Closes the side of a cabinet with 220 V switchgear, in a dusty packing room.

- Datum: the frame's outer face, the middle of the opening, and the floor.
- Opening: 510 wide, from 180 to 893 high, in a steel frame 60 wide all round, of tube with edges rounded to 8.
- Seal: foam strip 15 wide and 20 high, glued inside the door and squeezed to 15 against the frame.
- Hinges: weld-on leaves 30 high at heights 270 and 825. Their pins stand 284 to one side of the middle and 8 out from the frame.
- Lock: 19 mm quarter-turn body, 205 to the other side, at height 550.
- An inductive safety switch near the lock must sense the door itself within 4 mm.
- The door takes a welded earth stud.
- 30 a year.

The switch senses metal and the hinges are welded on, so the door is steel: 2 mm DC01, laser-cut, bent and powder-coated.

It is a shallow pan, 554 x 775 mm and 16 mm deep. It overlaps the opening by 22 mm at the sides and 20 mm at the bottom, enough for the 15 mm seal, which starts 4.5 mm in from the door's edge, to meet the frame all round. The frame's rounded edges leave it 7.5 mm of flat face at the bottom and 9.5 mm at the sides; only there is it fully squeezed, and over the rounding the squeeze fades. The skin's inner face stands 15 mm from the frame when shut, which squeezes the foam by a quarter.

Four flanges stiffen the skin, so it needs no welded ribs. The one at the hinge side gives the hinge leaves an edge to be welded to. The flanges stop 4.5 mm short of each corner, so they can be bent without colliding, and the corners need no weld. All flanges end 1 mm off the frame, so metal never meets metal before the seal is tight.

The lock's hole is 19.2 mm. The door weighs about 7 kg.

CAD program (CadQuery, mm):

```python
"""Door. x runs from the middle of the opening toward the hinges, y is the height above the floor, and z points outward from the frame's face."""

import cadquery as cq


def span(width, middle=0):
    return middle - width / 2, middle + width / 2


CABINET_Y = (480, 1110)
TUBE = 60
POSTS_Y = (CABINET_Y[0] + TUBE / 2, CABINET_Y[1] - TUBE / 2)
CABINET_MID = sum(CABINET_Y) / 2
PANEL_THICK, PANEL_Z, PANEL_INSET, PANEL_MARGIN = 2, (170, 925), 18, 10
PANEL_SPAN = POSTS_Y[1] - POSTS_Y[0] - 2 * PANEL_INSET
DOOR_GAP = 1
DOOR_DEPTH = 16
LOCK_AT = (590, 550)
LOCK_D = 19


def folded(plane, low, high, length):
    """A sheet with both edges bent down; the inner bend radius equals the thickness."""
    inner, outer = PANEL_THICK, 2 * PANEL_THICK
    bend = DOOR_GAP + DOOR_DEPTH - outer
    return (
        cq.Workplane(plane)
        .moveTo(low, DOOR_GAP)
        .vLineTo(bend)
        .tangentArcPoint((outer, outer))
        .hLineTo(high - outer)
        .tangentArcPoint((outer, -outer))
        .vLineTo(DOOR_GAP)
        .hLine(-PANEL_THICK)
        .vLineTo(bend)
        .tangentArcPoint((-inner, inner))
        .hLineTo(low + outer)
        .tangentArcPoint((-inner, -inner))
        .vLineTo(DOOR_GAP)
        .close()
        .extrude(length)
    )


DOOR = (span(PANEL_SPAN + 2 * PANEL_MARGIN), (PANEL_Z[0] - PANEL_MARGIN, PANEL_Z[1] + PANEL_MARGIN))

corner = 2 * PANEL_THICK + 0.5
(left, right), (bottom, top) = DOOR

sides = folded(cq.Plane.named("XZ", (0, top - corner, 0)), left, right, top - bottom - 2 * corner)
ends = folded(cq.Plane.named("YZ", (left + corner, 0, 0)), bottom, top, right - left - 2 * corner)
lock_hole = (
    cq.Workplane("XY")
    .center(LOCK_AT[0] - CABINET_MID, LOCK_AT[1])
    .circle((LOCK_D + 0.2) / 2)
    .extrude(2 * DOOR_DEPTH)
)

result = sides.union(ends).cut(lock_hole)
```
